Two of these pieces form the raised frame that carries the door seal of an outdoor cabinet, so 1000 are needed a year. The frame stands in an opening of 724 × 1876 mm with 21.5 mm corner radii, cut in a gutter floor whose front and back lie 40 and 41.5 mm behind the cabinet's front face. A clip-on seal, with a slot 1.5 mm wide and 11 mm deep, goes round its front edge in one ring; its bulb stands 15.5 mm ahead of that edge when free and must be squeezed by 4 mm against the shut door, whose inner face is 1.5 mm behind the front, while a storm adds 1.56 kN over the 5.2 m of seal, in rain and dust.

The seal sets nearly every size here. Its slot asks for a 1.5 mm edge, and a squeeze of 4 mm puts that edge 1.5 + 15.5 − 4 = 13 mm behind the cabinet's front. From there to the back of the gutter floor the strip is 28.5 mm wide. It stands 27 mm proud of the gutter, and the clip takes up 11 of them, which leaves a channel of 16 mm. Down the sides water runs off in it, but along the top it lies on the strip itself and can reach the clip. There the clip's slot needs a bead of sealant before the seal is pushed on, and the seam between the two pieces must be sealed too, as must the joint between strip and gutter floor, which is only stitch welded.

Each piece is a U with a 1876 mm back and two 362 mm legs. Two equal halves need strips of about 2.6 m instead of one of 5.2 m, and they meet in the middle of top and bottom, on straight runs. The corners are rolled to an inner radius of 20 mm, which fits the opening and lets the seal run round without a cut or a kink.

The storm presses with 1560 N / 5200 mm = 0.3 N/mm, or 0.2 MPa on the edge. Galvanised sheet, laser cut and coated after welding, carries that easily.

CAD program (build123d, mm):

```python
"""Door lip, one of two halves that meet at x = 0. Its front edge is y = 0, 13 mm behind the cabinet's front; z is from its middle."""

import math
from build123d import *

T = 1.5
GUTTER = 40
LIP_X, LIP_Z, LIP_Y, LIP_R = 362, 938, 13, 20


def bent_line(points, radii):
    """A line through the points, each corner bent to its radius."""
    points = [Vector(p) for p in points]
    with BuildLine() as line:
        start = points[0]
        for a, b, c, r in zip(points, points[1:], points[2:], radii):
            into, out = (b - a).normalized(), (c - b).normalized()
            half = math.radians(into.get_angle(out)) / 2
            first, last = b - into * r * math.tan(half), b + out * r * math.tan(half)
            if (first - start).length > 1e-6:
                Line(start, first)
            ThreePointArc(first, b + (out - into).normalized() * r * (1 / math.cos(half) - 1), last)
            start = last
        Line(start, points[-1])
    return line.wire()


def folded(points, t, r=None):
    """Section of folded sheet: the points run along one face, with the metal on their left."""
    points = [Vector(p) for p in points]
    ways = [(b - a).normalized() for a, b in zip(points, points[1:])]
    lefts = [Vector(-w.Y, w.X) for w in ways]
    other = [p + (a + b) * (t / (1 + a.dot(b))) for p, a, b in zip(points, lefts[:1] + lefts, lefts + lefts[-1:])]
    outside = [a.cross(b).Z > 0 for a, b in zip(ways, ways[1:])]
    with BuildSketch() as section:
        with BuildLine():
            add(bent_line(points, [(r or t) + t * o for o in outside]))
            add(bent_line(other, [(r or t) + t * (not o) for o in outside]))
            Line(points[0], other[0])
            Line(points[-1], other[-1])
        make_face()
    return section.sketch


with BuildPart() as half:
    extrude(Plane.XZ * folded([(0, -LIP_Z), (LIP_X, -LIP_Z), (LIP_X, LIP_Z), (0, LIP_Z)], T, LIP_R), GUTTER + T - LIP_Y, dir=(0, 1, 0))

result = half.part
```
